- Removable half of a clamp that grips the lower-leg tube of a walking robot.
- Tube: carbon, 20 mm outside, with a plug inside the gripped length so that it can't crush.
- Datum: tube axis, x along it, y toward this half, z across.
- The other half is 36 mm long, with its face at y = -0.3 and M3 threads 8.5 mm deep at x ±5.5, z ±16.
- Side brackets stand at z = ±25.
- Load: a drive turns the tube in the x-y plane with up to 11.3 N m, so the tube tries to lift this half at one end.
- The tube must come out for repair, with no glue.
- Quantity: six a year.

The tube levers against the clamp's length. 11.3 N m over an effective 24 mm is about 470 N lifting one end of the cap, far below what four tightened M3 screws hold. The cap therefore uses the full 36 mm of the other half.

It is a milled block of 5052-H32, 44 mm wide, which leaves 3 mm to each side bracket. The saddle is cut with a ball mill of the tube's own 20 mm, and 4 mm of metal remains over the tube.

The cap's face stops 0.3 mm short of the axis. With the other half that makes a 0.6 mm gap, so the screws grip the tube before the halves can meet.

The screw heads sit in 6 mm counterbores, 5 mm deep. From there an M3 x 16 screw reaches nearly 7 mm into the threads.

The part in CadQuery (millimetres):

```python
"""Shank cap."""

import cadquery as cq

CLEAR = {3: 3.4, 4: 4.5, 5: 5.5}
TUBE_D = 20
CLAMP_L = 36
CLAMP_GAP = 0.6
CAP_H, CAP_W, CAP_SEAT, CAP_SINK_D = 14, 44, 9, 6
CAP_SCREWS = [(x, z) for x in (-5.5, 5.5) for z in (-16, 16)]

tube = cq.Workplane("YZ").circle(TUBE_D / 2).extrude(CLAMP_L / 2, both=True)

cap = (
    cq.Workplane("XY")
    .box(CLAMP_L, CAP_H - CLAMP_GAP / 2, CAP_W)
    .translate((0, (CAP_H + CLAMP_GAP / 2) / 2, 0))
    .cut(tube)
    .copyWorkplane(cq.Workplane("ZX", origin=(0, CAP_H, 0)))
    .pushPoints([(z, x) for x, z in CAP_SCREWS])
    .cboreHole(CLEAR[3], CAP_SINK_D, CAP_H - CAP_SEAT, CAP_H)
)

result = cap
```
